- Closes the wiring chamber of a servo motor, and comes off to align the shaft sensor.
- Datum: the joint face on the rear housing.
- The housing has a 78 mm bore, 6 mm deep, and four M4 threads, 9 mm deep, on a 96 mm circle, the first 34 degrees from the horizontal, anticlockwise as seen from inside the motor.
- Four sunk screw heads on a 98 mm circle lie 1 mm below the joint face and are to be covered.
- An 80 × 2 mm O-ring lies in this part; jets of water must stay out (IP65).
- The shaft tail ends 3 mm inside the joint. Loops of spare lead need at least 10 mm of depth behind the joint.
- Room: 105 mm square, 46 mm behind the joint.
- No load beyond handling. 1,000 pieces a year.

The lead loops need depth only in the middle. A 9.5 mm plate therefore makes the joint, and a round boss 8 mm high gives the room. The pocket inside is 71 mm wide and reaches 13 mm behind the joint, under a 4.5 mm wall.

It is sand cast in A356, since 1,000 a year don't repay a pressure die. Boss and pocket taper by 1.5 mm a side.

The spigot is turned to 77.9 mm. It locates no bearing, so 0.1 mm of play is fine and the cover comes off easily. The O-ring groove is 1.5 mm deep and squeezes the 2 mm cord by a quarter. It ends at 85.4 mm, about 3 mm inside the screw holes, so no screw needs sealing. Counterbores 4.5 mm deep hide the M4 heads.

CAD program (OpenSCAD, mm):

```openscad
// Cover.

$fn = 180;
eps = 0.01;

FRAME = 92;
CORNER_D = 110;
LEAD_IN = 0.5;
ROOT_R = 0.4;  // turned inside corners
SPIGOT_L = 3;
COVER_PLAY = 0.1;
O_RING_D = 80;
O_GROOVE_W = 2.7;
O_GROOVE_DEPTH = 1.5;
CAST_R = 3;
COVER_SEAT_D = 78;
COVER_SCREW_RADIUS = 48;
COVER_SCREW_START = 34;
COVER_T = 9.5;
COVER_BOSS_D = 80;
COVER_BOSS_H = 8;
COVER_EDGE_R = 1.5;
COVER_TAPER = 1.5;
COVER_POCKET_D = 71;
COVER_WALL = 4.5;
COVER_HOLE = 4.5;
COVER_SINK_D = 8;
COVER_SINK_DEPTH = 4.5;

COVER_BACK = -COVER_T - COVER_BOSS_H;

function unit(v) = v / norm(v);

// Arc of radius r that rounds the corner p between its neighbours a and b.
function rounded(a, p, b, r) =
    let (
        u = unit(a - p),
        v = unit(b - p),
        half = acos(u * v) / 2,
        centre = p + unit(u + v) * r / sin(half),
        from = p + u * r / tan(half) - centre,
        start = atan2(from.y, from.x),
        sweep = (u.y * v.x - u.x * v.y > 0 ? 1 : -1) * (180 - 2 * half),
        steps = ceil($fn * abs(sweep) / 360)
    )
    [for (i = [0 : steps])
        let (t = start + sweep * i / steps)
        centre + r * [cos(t), sin(t)]];

// The square of the frame with its corners turned off.
module frame_outline(corner_d) {
    intersection() {
        square(FRAME, center = true);
        circle(d = corner_d);
    }
}

// A spigot that stands on the face at z = 0.
module spigot(diameter) {
    r = diameter / 2;
    rotate_extrude()
        polygon(concat(
            [[0, SPIGOT_L], [r - LEAD_IN, SPIGOT_L]],
            [[r, SPIGOT_L - LEAD_IN]],
            rounded([r, SPIGOT_L - LEAD_IN], [r, 0], [O_RING_D / 2, 0], ROOT_R),
            [[O_RING_D / 2, 0], [O_RING_D / 2, -1], [0, -1]]
        ));
}

module boss() {
    rim = [COVER_BOSS_D / 2 + 2, -COVER_T];
    root = [COVER_BOSS_D / 2, -COVER_T];
    edge = [COVER_BOSS_D / 2 - COVER_TAPER, COVER_BACK];
    back = [0, COVER_BACK];
    rotate_extrude()
        polygon(concat(
            [[0, 1 - COVER_T], [rim.x, 1 - COVER_T], rim],
            rounded(rim, root, edge, COVER_EDGE_R),
            rounded(root, edge, back, COVER_EDGE_R),
            [back]
        ));
}

module pocket() {
    mouth = [COVER_POCKET_D / 2, SPIGOT_L];
    corner = [COVER_POCKET_D / 2 - COVER_TAPER, COVER_BACK + COVER_WALL];
    floor_centre = [0, COVER_BACK + COVER_WALL];
    rotate_extrude()
        polygon(concat(
            [[0, SPIGOT_L + eps], [mouth.x, SPIGOT_L + eps], mouth],
            rounded(mouth, corner, floor_centre, CAST_R),
            [floor_centre]
        ));
}

module o_groove() {
    rotate_extrude()
        translate([O_RING_D / 2, -O_GROOVE_DEPTH])
            square([O_GROOVE_W, O_GROOVE_DEPTH + eps]);
}

// Counterbored from the rear face.
module screw_hole() {
    translate([0, 0, -COVER_T - eps]) {
        cylinder(d = COVER_HOLE, h = COVER_T + 2 * eps);
        cylinder(d = COVER_SINK_D, h = COVER_SINK_DEPTH + eps);
    }
}

module cover() {
    difference() {
        union() {
            translate([0, 0, -COVER_T])
                linear_extrude(COVER_T)
                    frame_outline(CORNER_D);
            spigot(COVER_SEAT_D - COVER_PLAY);
            boss();
        }
        pocket();
        o_groove();
        for (k = [0 : 3])
            rotate([0, 0, COVER_SCREW_START + 90 * k])
                translate([COVER_SCREW_RADIUS, 0, 0])
                    screw_hole();
    }
}

cover();
```
